Each side of a robot's shoulder is an open, hollow cheek. One cover, the same for both sides, has to close it without a screw showing on its face.

- Rim of the cheek: arcs of radius 80.7 about the shoulder axis and 55.2 about a point 87 mm below it, joined by tangents. The opening inside has radii 75.5 and 50.
- Three M4 threads run inward through the rim, 5.5 behind its face: at 90° about the upper centre, and at 215° and 325° about the lower one.
- A sponge gasket between rim and cover, 1.5 thick, must end up 1 thick.
- Screw heads inside reach 2 mm past the rim's face. A cable saddle 34 wide, 62 below the axis, reaches 5.7.
- IP67, coolant, knocks in hire use.
- 3,000 a year.

With the screws coming in through the cheek's rim, the cover needs something behind its face for them to pull on. It has three tabs, 12 mm wide and reaching 11 mm in, each with a cone seat 6.5 behind the joint face. Cone-point screws centre in these seats and draw the cover onto its gasket until the sponge is 1 mm thick. Their threads lead into the cheek behind the gasket, so each screw has a sealing patch on its thread. A lip 2.5 deep, 0.3 inside the opening, places it sideways.

The shape is shallow, thin and free of undercuts, and 3,000 a year justify a pressure die, so it is A380. Only the cone seats are machined.

The face is a low dome, 8 mm high, that falls toward a rounded edge. Two raised pads lie on it, 0.6 higher. The roof is 3 mm thick, and its inside lies 6 past the rim. That clears the screw heads by 4 mm but the cable saddle by only 0.3, so the saddle's height has to be checked at assembly.

The model, in CadQuery:

```python
"""Shoulder cover."""

import math
import cadquery as cq


def polar(r, angle, about=(0, 0)):
    return about[0] + r * math.cos(math.radians(angle)), about[1] + r * math.sin(math.radians(angle))


DRAFT = 1.5
GASKET_GAP = 1
CHEEK_R, CHEEK_TIP_R, CHEEK_DROP, CHEEK_Y = 81.5, 56, 87, (63, 94)
CAP_H, CAP_PADS, CAP_PAD = 8, (63, -75), (45, 12)  # the cover is parted from its cheek where the round edge begins
CHEEK_WALL = 6
CAP_LIP = 2.5
CAP_TAB = 11
CAP_SCREW_Y = 88.5
CAP_SCREW_SUNK = 0.7


def teardrop(r, tip_r, drop, z=0):
    """Two circles, the smaller one below, and their tangents."""
    slant, tip = math.degrees(math.asin((r - tip_r) / drop)), (0, -drop)
    return (
        cq.Workplane("XY", origin=(0, 0, z))
        .moveTo(*polar(r, -slant))
        .threePointArc(polar(r, 90), polar(r, 180 + slant))
        .lineTo(*polar(tip_r, 180 + slant, tip))
        .threePointArc(polar(tip_r, 270, tip), polar(tip_r, -slant, tip))
        .close()
    )


CAP_SHRINK = (CHEEK_Y[1] - CHEEK_Y[0]) * math.tan(math.radians(DRAFT))
CAP_TABS = [(90, CHEEK_R, (0, 0)), (215, CHEEK_TIP_R, (0, -CHEEK_DROP)), (325, CHEEK_TIP_R, (0, -CHEEK_DROP))]  # angle, radius and centre of each rim screw


def cheek_outline(inset, z=0):
    return teardrop(CHEEK_R - inset, CHEEK_TIP_R - inset, CHEEK_DROP, z)


def pillow(inset, height, crown, drop, edge):
    """A low dome on a cheek outline: a drafted wall, a round edge, and a crown that falls by drop over its width."""
    wall = math.radians(2 * DRAFT)
    fall = drop * math.cos(wall)  # drop is measured along the drafted wall
    shoulder = height - fall
    slope = math.degrees(math.atan2(crown + fall * math.tan(wall), fall))
    body = cheek_outline(inset).extrude(shoulder, taper=2 * DRAFT)
    body = body.union(cheek_outline(inset + shoulder * math.tan(wall), shoulder).extrude(fall, taper=slope))
    body = body.faces(">Z").edges().fillet(100)
    return body.edges().filter(lambda e: abs(e.Center().z - shoulder) < 0.01).fillet(edge)


def tabs(z, inner, outer, width, corner, height, taper):
    """A drafted block at each rim screw, from inner to outer inside the rim."""
    blocks = cq.Workplane("XY")
    section = cq.Sketch().rect(inner - outer, width).vertices().fillet(corner)
    for angle, r, centre in CAP_TABS:
        middle = polar(r - (inner + outer) / 2, angle, centre)
        plane = cq.Plane(origin=(*middle, z), xDir=(*polar(1, angle), 0), normal=(0, 0, 1))
        blocks = blocks.add(cq.Workplane(plane).placeSketch(section).extrude(height, taper=taper).val())
    return blocks.combine()


def cap_outside():
    """A shoulder cover, with its joint face on z = 0."""
    pads = (
        cq.Workplane("XY", origin=(0, 0, CAP_H - 4))
        .pushPoints([(0, y) for y in CAP_PADS])
        .slot2D(*CAP_PAD)
        .extrude(4.6, taper=10)
    )
    return pillow(CAP_SHRINK, CAP_H, 24, 2.5, 4).union(pads)


def cap_lip():
    """The spigot and the three tabs that reach into the cheek."""
    return (
        cheek_outline(CHEEK_WALL + 0.3)
        .extrude(CAP_LIP, taper=DRAFT)
        .union(tabs(0, CHEEK_WALL + 7, CHEEK_WALL + 0.6, 12, 2, CAP_TAB, DRAFT))
        .rotate((0, 0, 0), (0, 1, 0), 180)
    )


def cap_room():
    return (
        pillow(CHEEK_WALL + 2, CAP_H + CAP_LIP - 2, 17, 2, 2)
        .translate((0, 0, -CAP_LIP - 1))
        .cut(tabs(-CAP_TAB, CHEEK_WALL + 6.7, 0, 11.4, 1.7, CAP_TAB + CAP_H, -DRAFT))
    )


def cap_seats():
    """The cone seats of the rim screws."""
    height = CAP_SCREW_Y - CHEEK_Y[1] - GASKET_GAP
    seat = (
        cq.Workplane("XZ")
        .polyline([(0, 0.5), (2.5, 0.5), (2.5, 0), (1, -1.5), (1, -6.7), (0, -6.7)])
        .close()
        .revolve(360, (0, 0, 0), (0, 1, 0))
        .val()
    )
    mouths = [
        cq.Plane(
            origin=(*polar(r - CHEEK_WALL - CAP_SCREW_SUNK, angle, centre), height),
            xDir=(0, 0, 1),
            normal=(*polar(1, angle), 0),
        )
        for angle, r, centre in CAP_TABS
    ]
    return [seat.moved(mouth.location) for mouth in mouths]


cap = cap_outside().union(cap_lip()).cut(cap_room())
for seat in cap_seats():
    cap = cap.cut(cq.Workplane(obj=seat))

result = cap
```
